This is the upper face of a stacker's fork, on which the pallet lies. Each fork carries 700 kg, centred 600 mm ahead of a 31.75 mm thick carriage plate. The plate has a notch 156.3 mm wide for the fork's heel, with reliefs in its upper corners that reach 8 mm further to each side, and two 12.7 mm webs, 156 mm over both, run along below to form the fork's sides. When lowered, the fork covers a fixed leg; a roller in it, 80 mm in diameter and 99 mm wide, has its axle 714 mm ahead of the plate, and its top comes within 10 mm of the fork's upper face. The pallet is 1,200 mm long, and its opening reaches 166 mm to one side of the fork's centre line and 134 mm to the other. The floor is dry concrete, and 400 pieces are needed each year.

Height is scarce above the roller, so the top is thin and the webs give the depth: 7.94 mm S355 plate, laser-cut and left flat. It is 156 mm wide and reaches 1,150 mm ahead of the plate, just short of the pallet's far edge, with 30 mm radii at the tip to find the opening.

Under the plate only 2 mm would remain above the roller. A window of 60 × 106 mm over it stops them from rubbing. It lies beyond the load centre, where the bending is low.

The bending moment peaks at the carriage, 6.87 kN × 0.6 m = 4.1 kN m. The heel goes 23 mm into the notch, so that it can be welded at both faces of the carriage plate. Over the last 55 mm the top flares by 40 mm a side, so that the front weld runs on past the webs instead of ending at their corners. The flare reaches 118 mm from the centre line, inside the opening's 134.

The part in CadQuery (millimetres):

```python
"""Fork top."""

import cadquery as cq

T8 = 7.94
T32 = 31.75
ROLLER_X = -752
FORK_W = 156
FORK_ROOT = 23
FORK_WINDOW = (60, 106)
FORK_L = 1150
FORK_TIP_R = 30
FLARE_W, FLARE_L, FLARE_LAND, FLARE_R = 40, 55, 15, 25  # the fork's top flares against the plate, so that its weld runs on past the webs and the notch's reliefs
PLATE_REAR = -6
HEEL_X = PLATE_REAR - T32


def mirrored(half):
    """An outline from its half at +y."""
    return [(x, -y) for x, y in half] + half[::-1]


edge, flare = FORK_W / 2, FORK_W / 2 + FLARE_W
top = (
    cq.Workplane("XY")
    .polyline(mirrored([(-FORK_L, edge), (-FLARE_L, edge), (-FLARE_LAND, flare), (0, flare), (0, edge), (FORK_ROOT, edge)]))
    .close()
    .extrude(T8)
)
for x, r in ((-FORK_L, FORK_TIP_R), (-FLARE_L, FLARE_R), (-FLARE_LAND, 3)):
    corners = cq.selectors.BoxSelector((x - 1, -flare - 1, -1), (x + 1, flare + 1, T8 + 1))
    top = top.edges("|Z").edges(corners).fillet(r)

window = (
    cq.Workplane("XY", origin=(ROLLER_X - HEEL_X, 0, 0))
    .rect(*FORK_WINDOW)
    .extrude(T8)
    .edges("|Z")
    .fillet(8)
)

result = top.cut(window)
```
